The carrying handle of a pool cleaner is a curved hollow channel, open below and toward the fingers. This part closes it and is what the fingers touch; it should show in orange.

Measure x forward from the handle's rearmost point, y from its middle, z up from its lower edge. The handle is 36 mm high in front and 31 mm at the rear, with a 3 mm wall. Its opening begins at x 16 at the lower edge. Inside, seven seats face down at (10.5, 0), (12, ±48), (30, ±104) and (73, ±129), at z 5.5 to 6.3. Each has a cored hole for a 2.9 mm thread-forming screw. Farther forward, two bosses on each side, 7 mm thick, reach down to z 0 and fasten the handle to the robot; the rearmost stand at (100, ±134).

The robot is lifted wet and full of water, with 230 N on the handle, and the channel alone would twist. Under water the handle must not hold air. Sun and chlorine. 20,000 a year.

An open channel twists easily, so the liner is made a working wall of the handle. Besides the face for the fingers it has a flange, 2.5 to 3.5 mm thick, that reaches across under the seven seats to the handle's outer wall, with a gap of 0.3 to 0.9 mm at its top and 1.3 to 1.8 mm at its underside, as the wall leans and bulges. Seven screws from below then make one box section of the two pieces.

The face is about 2 mm thick. It leans back toward the top, which widens the room for the fingers, and its upper edge ends in a land against the handle's mouth. The liner stops 94 mm forward of the handle's rear.

The air leaves near the channel's roof, through a slot 30 mm long in the middle and a notch 60 mm to either side.

It is injection moulded in orange ASA, which needs no paint and stands sun. A side core forms the channel between face and flange, so the flange thins toward the rear by 0.7°.

CAD program (FreeCAD, mm):

```python
"""Handle liner, drawn in its place on the robot: the handle's rearmost point is at x -244, and its lower edge at z 177."""

import FreeCAD as App
import Part
from FreeCAD import Vector
from math import radians, tan

LEFT, RIGHT = 1, -1
SIDES = (LEFT, RIGHT)
SKIN = 2.5  # the flange's thickness at its rearmost screw
CLEAR = {2.9: 3.2, 3: 3.2, 3.5: 3.9, 4.2: 4.6}
RUN = 0.3  # the flange's least gap to the handle's wall
RIM_Z = 213
SHELF_Z = 177
SEAM_TOP_X = -113
HANDLE_FALL = (0.042, SEAM_TOP_X)
HANDLE_LOW = (SHELF_Z, -244, -40, 148.5, 145, 84, 10, 10)
HANDLE_WAIST = (193, -239.3, -40, 143.9, 147, 82, 10, 10)
HANDLE_MOUTH = (SHELF_Z, -228, -40, 136.2, 149, 80, 10, 10)
LINER_FACE = ((SHELF_Z + 0.5, -217.5, -40, 133.8, 139, 80, 10, 10), (191, -218.3, -40, 134.1, 139.6, 80, 10, 10),
              (207, -220.4, -40, 134.3, 141.6, 80, 10, 10, *HANDLE_FALL), (211, -222.8, -40, 134.5, 144, 80, 10, 10, *HANDLE_FALL),
              (213, -226.6, -40, 134.8, 147.6, 80, 10, 10, *HANDLE_FALL))
LINER_TIP_X, LINER_SLOT_W, LINER_NOTCH_Y = -150, 30, 60
LINER_SCREWS, LINER_FLANGE_Z = [(-233.5, 0), *[(x, s * y) for x, y in ((-232, 48), (-214, 104), (-171, 129)) for s in SIDES]], 180
HANDLE_WALL = 3
SEAM_X = 28


def inset(row, by, z=None):
    """A plan outline moved inward, and to another height."""
    height, rear, nose, half, *corners = row[:8]
    return (height if z is None else z, rear + by, nose - by, half - by, *(max(c - by, 2) for c in corners), *row[8:])


def between(low, high, z):
    """The plan outline at height z on the straight line through two others."""
    return tuple(a + (b - a) * (z - low[0]) / (high[0] - low[0]) for a, b in zip(low, high))


def bezier(*poles):
    curve = Part.BezierCurve()
    curve.setPoles(list(poles))
    return curve.toShape()


def plan(z, rear, front, half, rear_l, rear_c, front_l, front_c, fall=0.0, level_x=SEAM_X):
    """The body's outline from above: straight sides, bowed ends and eased corners."""
    bow, ease, edges = 0.045, 0.66, []

    def at(x, y):
        return Vector(x, y, z + fall * (x - level_x))

    for s, x, long, deep, far in ((1, front, front_l, front_c, rear + rear_l), (-1, rear, rear_l, rear_c, front - front_l)):
        y = half - deep
        corner = [at(x - s * long, -s * half), at(x - s * bow * (y + 2 * deep), -s * half), at(x - s * bow * y, -s * y)]
        curve = [corner[0], corner[0] + (corner[1] - corner[0]) * ease, corner[2] + (corner[1] - corner[2]) * ease, corner[2]]
        other = [at(p.x, -p.y) for p in reversed(curve)]
        edges += [bezier(*curve), bezier(curve[-1], at(x + s * bow * y, 0), other[0]),
                  bezier(*other), Part.LineSegment(other[-1], at(far, s * half)).toShape()]
    return Part.Wire(edges)


def hull(*bands):
    """One solid from lofts that stand on each other; each band is a list of rows of plan sizes, smooth within itself."""
    lofts = [Part.makeLoft([plan(*row) for row in band], True, len(band) == 2, False, 8) for band in bands]
    return lofts[0].fuse(lofts[1:]).removeSplitter().Solids[0] if lofts[1:] else lofts[0]


def block(x0, x1, y0, y1, z0, z1):
    return Part.makeBox(x1 - x0, y1 - y0, z1 - z0, Vector(x0, y0, z0))


def hole(x, y, z0, z1, d):
    return Part.makeCylinder(d / 2, z1 - z0, Vector(x, y, z0))


def across(points, half=200):
    """A side profile of (x, z) points, drawn right across the robot."""
    corners = [Vector(x, -half, z) for x, z in points]
    return Part.Face(Part.makePolygon(corners + corners[:1])).extrude(Vector(0, 2 * half, 0))


def flange_top(x):
    """The liner's flange grows thinner to the rear, as its side core wants.."""
    return LINER_FLANGE_Z + SKIN + (x - LINER_SCREWS[0][0]) * tan(radians(0.7))


def flange_slab():
    return across([(-260, LINER_FLANGE_Z), (-140, LINER_FLANGE_Z), (-140, flange_top(-140)), (-260, flange_top(-260))])


def liner_back():
    """The hidden face of the liner, which ends in a land against the handle's mouth."""
    low, waist, shoulder, round_, top = LINER_FACE
    rows = [(z, row[1] - 2.3, row[2], row[3] + 1.8, row[4] + 2.3, *row[5:]) for z, row in ((low[0], low), (waist[0], waist), (shoulder[0] - 1.5, shoulder))]
    rows += [(*inset(HANDLE_MOUTH, 0.1, z), *HANDLE_FALL) for z in (top[0] - 2.7, top[0])]
    return hull(rows[:2], rows[1:3], rows[2:4], rows[3:])


def liner_vents():
    """A slot and two notches through the liner's top, which let the air out of the hollow handle."""
    return [block(-230, -225.4, -LINER_SLOT_W / 2, LINER_SLOT_W / 2, 200, RIM_Z),
            *[block(-229, -223.6, s * LINER_NOTCH_Y - 0.8, s * LINER_NOTCH_Y + 0.8, 200, RIM_Z) for s in SIDES]]


def liner_holes():
    return [hole(x, y, LINER_FLANGE_Z, RIM_Z, CLEAR[2.9]).common(flange_slab()) for x, y in LINER_SCREWS]


low, waist, shoulder, round_, top = LINER_FACE
liner = liner_back()
# a flange under the handle's seven seats reaches out to its wall, and makes a box section of the two
flange = hull([inset(between(HANDLE_LOW, HANDLE_WAIST, flange_top(LINER_TIP_X)), HANDLE_WALL + RUN, z) for z in (SHELF_Z, HANDLE_WAIST[0])])
liner = liner.fuse(flange.common(flange_slab())).removeSplitter()
liner = liner.cut(liner_holes())
liner = liner.cut(hull([inset(low, 0, SHELF_Z - 1), waist], [waist, shoulder], [shoulder, round_, top], [top, inset(top, 0, RIM_Z + 2)]))
tip = across([(LINER_TIP_X, 170), (0, 170), (0, 220), (LINER_TIP_X - 50 * tan(radians(1)), 220)])
liner = liner.cut([tip, *liner_vents()])

result = liner.removeSplitter()
Part.show(result)
```
